Two of these magnetic pieces face each other in a breaker pole and concentrate a fault current's field on the contact arm, so that from about 2.3 kA it is thrown open. Measured from the arm's middle plane and from the breaker's back, the 3 mm thick arm rises between them from a height of 26.5 mm, and the live terminal that makes the field passes through them as a strip 12 mm wide at heights 21 to 23, with its return leg's front face at 14.5; along the arm there are 10.5 mm between the fixed contact and the terminal's bend, and the case leaves 15.4 mm to each side. Neither live part may touch bare steel, the hall reaches 40 °C, a compressor shakes the board, and 90,000 pieces a year are needed.

The field has to circle the terminal strip and cross the arm's path, so each piece is half of a ring with a slot. A foot, 5.3 mm high, passes under the strip to the middle, where the two toes almost meet. A limb climbs outside the strip, and a pole reaches back over it to 3.2 mm from the middle. That leaves a slot of 6.4 mm, with 1.7 mm on each side of the arm, or 1.45 mm once the steel is coated.

With the 0.6 mm between the toes, the air gap is 7 mm. At 2.3 kA the field between strip and arm is 4π·10⁻⁷ x 2,300 / 0.007 = 0.41 T.

A fault's field rises within milliseconds. Solid steel would hold it back by eddy currents, so the piece is stacked from stamped 0.5 mm laminations, seventeen of them, which interlock. A coat of 0.25 mm epoxy insulates it from strip and arm.

The model, in CadQuery:

```python
"""Slot motor. A stack of laminations, coated with epoxy; drawn without the coat, and centred on X = 0 along the arm. Two meet toe to toe inside the line terminal's loop, and draw its field into the slot in which the arm rises."""

import cadquery as cq

SLOT_MOTOR_X, SLOT_MOTOR_Y, SLOT_MOTOR_Z = (-37, -28.5), (15.1, 20.4, 24.5, 38), (0.3, 3.2, 7.5, 15)  # Y: of foot and pole; Z: toe, pole face, limb's inner face, back

(sole, instep, chin, top), (toe, face, throat, back) = SLOT_MOTOR_Y, SLOT_MOTOR_Z
stack = (
    cq.Workplane("YZ")
    .polyline([(sole, toe), (instep, toe), (instep, throat), (chin, throat), (chin, face), (top, face), (top, back), (sole, back)])
    .close()
    .extrude((SLOT_MOTOR_X[1] - SLOT_MOTOR_X[0]) / 2, both=True)
    .edges("|X")
    .fillet(0.5)
)

result = stack
```
